Between a prosthetic knee's frame and its shin tube sits a part that carries the whole leg load and lets four 6 x 5 mm strain gauges measure it. From the frame's lower face, its datum, the frame offers a square pocket of 26.1 mm, 1.8 mm deep, and four M5 threads at x ±16, y ±13 mm; downward the part must end in the modular system's dome of 25 mm radius and four-sided stud, 12 mm high, 12.7 mm across its neck, 23.5 mm from the dome's centre, and widening at 14 degrees a side (the system's own has 15), on which a cup tilts 7 degrees and four M8 set screws bear. Each step brings 1,334 N and 168 N m for 3 million steps, in sweat; the part may reach 50 mm below the frame, and 1,500 are needed a year.

The gauges need a place that strains evenly and visibly, while the same metal must outlast 3 million steps. One piece does both, without a joint to slip under the gauges. It is turned and milled from 420 stainless, then hardened and tempered to 34 HRC.

Between flange and dome lies a hollow waist, 27 mm outside and 22 inside. The moment stresses it to 168 N m / 1,080 mm³ = 156 MPa, a strain of about 780 millionths: a clear signal, and modest for this steel. Rounds of 3 mm at both ends leave 7 mm of straight waist for the 5 mm gauges.

The flange, 42 x 36 x 6 mm, takes four M5 screws, with scallops in the dome's rim to let their heads pass. A 26 mm square pilot carries twist into the frame's pocket. The stud's neck ends in a 1.5 mm round, since set screws and steps load it together. The stud's tip lies 42.5 mm below the frame.

The part in build123d (millimetres):

```python
"""Load cell. One piece with the pyramid, as the stud is called here: a hollow waist for the gauges between dome and flange.

It is drawn stud up: the flange's face that lies on the frame is at z = -23.
"""

import math
from build123d import *

DOME_R, DOME_D, DOME_CENTRE = 25, 36, -16
PYRAMID_ROOT, PYRAMID_H, PYRAMID_NECK, PYRAMID_D = 7.5, 12, 12.7, 19
PYRAMID_ROOT_R = 1.5  # it ends under the tip of a set screw at full tilt
PYRAMID_FLANK = 14  # 15 degrees in the system, cut with a 76 degree dovetail mill
FLANGE_W, FLANGE_L, FLANGE_R = 42, 36, 5  # by which the part is bolted to the frame
FLANGE_SCREWS = [(x, y) for x in (-16, 16) for y in (-13, 13)]  # M5
FLANGE_HOLE, SCALLOP_D, COLLAR_ROOT_R = 5.3, 11.6, 1  # scallops in the dome's rim let the screws pass
PILOT_W, PILOT_R, PILOT_H, PILOT_EDGE = 26, 6, 1.5, 0.4  # squares a pyramid to the knee axis and takes the leg's twist
LOAD_CELL_L, LOAD_CELL_D, LOAD_CELL_BORE, LOAD_BORE_DEPTH = 23, 27, 22, 20
LOAD_FLANGE_T, LOAD_WAIST_L, LOAD_FILLET = 6, 13, 3
LOW = (Align.CENTER, Align.CENTER, Align.MIN)
HIGH = (Align.CENTER, Align.CENTER, Align.MAX)


def tan(angle):
    return math.tan(math.radians(angle))


def outline(points):
    """A closed face through points; a third number is the radius of the arc that leads to that point."""
    with BuildSketch() as sketch:
        with BuildLine():
            for a, b in zip(points, [*points[1:], points[0]]):
                RadiusArc(a[:2], b[:2], b[2]) if len(b) > 2 else Line(a[:2], b)
        make_face()
    return sketch.sketch


def rounded(corners):
    """A polygon of (x, y, corner radius)."""
    with BuildSketch() as sketch:
        add(outline([c[:2] for c in corners]))
        for x, y, radius in corners:
            if radius:
                fillet(sketch.vertices().sort_by_distance((x, y, 0))[0], radius)
    return sketch.sketch


def turned(profile):
    """A profile of (radius, z), revolved about z."""
    with BuildPart() as part:
        with BuildSketch(Plane.XZ):
            add(outline(profile))
        revolve(axis=Axis.Z)
    return part.part


def prism(sketch, plane, amount, both=False):
    with BuildPart() as part:
        with BuildSketch(plane):
            add(sketch)
        extrude(amount=amount, dir=plane.z_dir, both=both)
    return part.part


def pilot_outline(play=0):
    with BuildSketch() as sketch:
        RectangleRounded(PILOT_W + 2 * play, PILOT_W + 2 * play, PILOT_R + play)
    return sketch.sketch


def dome_z(r):
    return DOME_CENTRE + math.sqrt(DOME_R ** 2 - r * r)


PYRAMID_TOP = PYRAMID_ROOT + PYRAMID_H
PYRAMID_PROFILE = [(PYRAMID_D / 2 - 2, PYRAMID_TOP), (PYRAMID_D / 2, PYRAMID_TOP - 2.5), (PYRAMID_D / 2, dome_z(PYRAMID_D / 2)), (DOME_D / 2, dome_z(DOME_D / 2), DOME_R)]
LOAD_FACE = LOAD_FLANGE_T - LOAD_CELL_L
LOAD_RIM = LOAD_FACE + LOAD_WAIST_L
LOAD_WAIST = [(DOME_D / 2, LOAD_RIM), (LOAD_CELL_D / 2 + LOAD_FILLET, LOAD_RIM), (LOAD_CELL_D / 2, LOAD_RIM - LOAD_FILLET, -LOAD_FILLET),
              (LOAD_CELL_D / 2, LOAD_FACE + LOAD_FILLET), (LOAD_CELL_D / 2 + LOAD_FILLET, LOAD_FACE, -LOAD_FILLET)]


def pyramid_on(base):
    """Dome and four-sided pyramid on a turned base."""
    with BuildPart() as part:
        add(turned([(0, PYRAMID_TOP), *PYRAMID_PROFILE, *base]))
        flank = rounded([(PYRAMID_NECK / 2, PYRAMID_ROOT, PYRAMID_ROOT_R), (PYRAMID_D, PYRAMID_ROOT, 0), (PYRAMID_D, PYRAMID_TOP, 0),
                         (PYRAMID_NECK / 2 + PYRAMID_H * tan(PYRAMID_FLANK), PYRAMID_TOP, 0)])
        cut = prism(flank, Plane.XZ, PYRAMID_D, both=True)
        for angle in range(0, 360, 90):
            add(cut, rotation=(0, 0, angle), mode=Mode.SUBTRACT)
    return part.part


def flange_outline():
    with BuildSketch() as sketch:
        RectangleRounded(FLANGE_W, FLANGE_L, FLANGE_R)
    return sketch.sketch


def flanged_pyramid(base, face, thickness, scallop_floor):
    """A pyramid on a turned base, which ends on the face of a bolted flange with a square pilot under it."""
    under = face - thickness
    with BuildPart() as part:
        add(pyramid_on([*base, (FLANGE_W, face), (FLANGE_W, under), (0, under)]))
        add(prism(flange_outline(), Plane.XY, DOME_D, both=True), mode=Mode.INTERSECT)
        with BuildPart(mode=Mode.SUBTRACT) as scallops:
            with Locations(*[(x, y, scallop_floor) for x, y in FLANGE_SCREWS]):
                Cylinder(SCALLOP_D / 2, PYRAMID_TOP, align=LOW)
            fillet(scallops.edges().group_by(Axis.Z)[0], COLLAR_ROOT_R)
        add(prism(pilot_outline(), Plane.XY.offset(under), -PILOT_H))
        chamfer(part.faces().sort_by(Axis.Z)[0].edges(), PILOT_EDGE)
        with Locations(*FLANGE_SCREWS):
            Hole(FLANGE_HOLE / 2)
    return part.part


with BuildPart() as cell:
    add(flanged_pyramid(LOAD_WAIST, LOAD_FACE, LOAD_FLANGE_T, LOAD_RIM - LOAD_FILLET))
    with BuildPart(mode=Mode.SUBTRACT) as bore:
        with Locations((0, 0, LOAD_BORE_DEPTH - LOAD_CELL_L)):
            Cylinder(LOAD_CELL_BORE / 2, LOAD_BORE_DEPTH + PILOT_H, align=HIGH)
        fillet(bore.edges().sort_by(Axis.Z)[-1], LOAD_FILLET)

result = cell.part
```
